The pilot of an underwater vehicle steers by a camera under its plastic deck. This part hangs the camera's housing from the deck.

Datum: the camera's axis, which is level, at the flat back of the housing.
- Housing: 186 mm across, with four M8 threads on a 156 mm circle, at 45° to the upright.
- Also on the back, within 50 mm of the axis: a cable connector, a vent valve and an anode. All must stay within reach.
- Deck: its underside is 245 mm above the axis. Two M8 screws come down through it, 40 mm to each side and 12.5 mm behind the housing's back.
- The camera weighs 7 kg in air, centred 80 mm ahead of its back. Allow 3 g for knocks on deck.
- Four a year, in salt water.

A flat plate behind the housing does the whole job, so I rout it from 25 mm polypropylene sheet. It won't corrode and needs no coating.

The plate is 192 mm wide, straight up to the deck and round below, following the housing. A 120 mm hole in the middle leaves connector, valve and anode open to a hand.

Knocks of 3 g make 7 kg into 206 N, about 93 mm ahead of the plate's middle: 19 N m. Beside the hole 72 mm of width remains, and 72 x 25² / 6 = 7,500 mm³ gives 2.5 MPa, little enough for a plastic that creeps.

A knock from ahead bends the plate harder: the same 206 N then acts 245 mm below the deck, which makes 50 N m at the top edge. Across the two nut holes 164 mm of width remains, and 164 × 25² / 6 = 17,100 mm³ gives 3 MPa, for a moment only.

Threads cut into the plate's edge would be the weak point. The two deck screws run instead into steel barrel nuts, set in 14 mm cross holes 25 mm below the top edge. In the knock from ahead the plate pries on its rear edge, 12.5 mm from the screws: 4 kN, or 2 kN on each nut. Over 14 × 20 mm less the screw's hole that is 9 MPa, about a third of what polypropylene yields at.

The part in build123d (millimetres):

```python
"""Camera hanger, drawn lying down: y (here AFT) runs up to the deck, and z (here UP) forward.

The origin is on the camera's axis in the plate's rear face, 25 mm behind the housing's back.
"""

import math
from build123d import *

UP = (0, 0, 1)
AFT = (0, 1, 0)
BOTH = (-1, 1)
CLEAR = {3: 3.4, 4: 4.5, 5: 5.5, 6: 6.6, 8: 9, 10: 11, 12: 13.5, 16: 17.5}
DECK_Z, DECK_T = 1220, 30
UNDER_DECK = DECK_Z - DECK_T
PANEL_T = 25
FRAME_NUT = (14, 20)
FRAME_NUT_AT = 25
CAMERA_AT = (0, 12, 945)
HANGER_HALF = 96
HANGER_SCREW_X = 40
HANGER_PCD = 156
HANGING = (Align.CENTER, Align.CENTER, Align.MAX)


def facing(points, way):
    return [Plane(origin=p, z_dir=way).location for p in points]


def ring_of(count, pcd, z=0.0, start=0.0):
    turns = [math.radians(start + 360 * k / count) for k in range(count)]
    return [(pcd / 2 * math.cos(a), pcd / 2 * math.sin(a), z) for a in turns]


def drill(points, way, d, depth):
    """Holes into a face that looks along way."""
    with Locations(*facing(points, way)):
        Cylinder(d / 2, depth, align=HANGING, mode=Mode.SUBTRACT)


def blind_hole(points, way, d, depth):
    """Blind holes that end in the drill's point."""
    drill(points, way, d, depth)
    with Locations(*facing([Vector(p) - Vector(way) * depth for p in points], way)):
        Cone(0, d / 2, 0.3 * d, align=HANGING, mode=Mode.SUBTRACT)


def nut_seats(points, way, across, t):
    """Holes for M8 screws in an edge that looks along way, each crossed by the seat of a frame nut through the plate's thickness t."""
    blind_hole(points, way, CLEAR[8], FRAME_NUT_AT + 18)
    drill([Vector(p) - Vector(way) * FRAME_NUT_AT + Vector(across) * t / 2 for p in points], across, FRAME_NUT[0], t)


top = UNDER_DECK - CAMERA_AT[2]
with BuildPart() as hanger:
    with BuildSketch():
        Circle(HANGER_HALF)
        Rectangle(2 * HANGER_HALF, top, align=(Align.CENTER, Align.MIN))
        Circle(60, mode=Mode.SUBTRACT)
    extrude(amount=PANEL_T)
    drill(ring_of(4, HANGER_PCD, PANEL_T, 45), UP, CLEAR[8], PANEL_T)
    nut_seats([(s * HANGER_SCREW_X, top, PANEL_T / 2) for s in BOTH], AFT, UP, PANEL_T)

result = hanger.part
```
